Under a small wood stove, this piece lies loose on the ground and catches ash and embers falling from a 130 mm floor 35 mm up; the legs leave it a clear circle 140 mm across, up to 18 mm above the ground. For packing it is turned over and must hold itself on three upright lugs of 1 mm sheet spaced evenly round the stove's rim. Measured from the stove's axis, the lugs' outer edges lean from 65.6 mm at the top to 66.3 mm at the foot, they stand 11.3 mm above a rim of 65 mm radius, and 20,000 pans a year are wanted at under 50 g each.

A shallow dish does both jobs. It is drawn once from 0.5 mm titanium, which takes hot embers without a coat and keeps it to about 42 g.

The inside radius is 66.0 mm. The pan slips over the tops of the lugs, then meets their wider feet with up to 0.3 mm of interference on the radius. The thin skirt springs out at three places and grips, so no clip is needed. At 13 mm high it reaches just past the stove's rim when fitted, and on the ground it leaves 22 mm for air under the floor.

Outside it measures 133 mm, wider than the floor above it and inside the circle of the legs. The bottom corner has a 2.5 mm outside radius for the draw. A notch with sloping ends, 43 mm wide at the top and 3.5 mm deep, is cut in the rim after drawing.

The model, in CadQuery:

```python
"""Ash pan."""

import cadquery as cq

PAN_T = 0.5
PAN_R, PAN_H, PAN_CORNER = 66.5, 13, 2.5
NOTCH_TOP, NOTCH_BOTTOM, NOTCH_DEPTH = 43, 27, 3.5


def notch_corners():
    low, high = PAN_H - NOTCH_DEPTH, PAN_H
    wide = NOTCH_TOP / 2
    return [(-NOTCH_BOTTOM / 2, low), (NOTCH_BOTTOM / 2, low), (wide, high), (-wide, high)]


pan = (
    cq.Workplane("XY")
    .circle(PAN_R)
    .extrude(PAN_H)
    .faces("<Z")
    .edges()
    .fillet(PAN_CORNER)
    .faces(">Z")
    .shell(-PAN_T)
)

notch = (
    cq.Workplane("XZ")
    .polyline(notch_corners())
    .close()
    .extrude(2 * PAN_R)
    .edges("|Y")
    .edges("<Z")
    .fillet(PAN_CORNER)
)

result = pan.cut(notch)
```
